Keep a crawler's tow arm on its pivot. The arm is 12 mm plate with a 22 mm bore, and turns on a fixed bronze bush of 21.9 mm outside diameter. An M12 cap screw, head 18 mm across, goes through the bush into the crawler's body. Your part sits between the screw's head and the bush's outer end.

The bush stands 1.2 mm proud of the arm when the arm is centred, and that play must remain after tightening. When the cable pulls askew, the arm can push outwards with 820 N, perhaps on one side only. No more than 4 mm of thickness, or the screw loses too much thread. It is wet and gritty down there. Ten a year.

The screw clamps this washer hard against the bush, and the arm turns freely behind it. Since the 18 mm head lies wholly over the 21.9 mm bush, the preload goes straight through and doesn't dish the washer.

Only the arm's side push bends it. A 44 mm outside diameter overlaps the arm's bore by 11 mm all round. The push is away from the bush, so the clamped washer bends over the edge of the screw's head, 9 mm from the centre. An arm that tilts on its bush bears at the rim, 21.5 mm from the centre, just inside the 0.5 mm chamfer on that face: a lever of 12.5 mm. If 820 N lands on 20 mm of the rim, a 3 mm washer sees 6 × 820 × 12.5 / (20 × 3²) = 342 MPa. 304 yields at 205, so that one would bend. This one is 4 mm thick, the most that the screw allows, and sees 192 MPa, 6% under yield.

It is turned from bar with a 13.5 mm bore, parted off and finished from the other side, with a 1 mm chamfer on the outer edge.

The part in CadQuery (millimetres):

```python
"""Tow washer."""

import cadquery as cq

CLEAR = {3: 3.4, 4: 4.5, 5: 5.5, 6: 6.6, 8: 9, 10: 11, 12: 13.5}
LEAD_IN = 0.5
TOW_WASHER_T = 4


result = (
    cq.Workplane("XY")
    .circle(22)
    .extrude(TOW_WASHER_T)
    .faces("<Z").edges().chamfer(LEAD_IN)
    .faces(">Z").edges().chamfer(1)
    .faces(">Z").workplane(origin=(0, 0, 0))
    .hole(CLEAR[12])
)
```
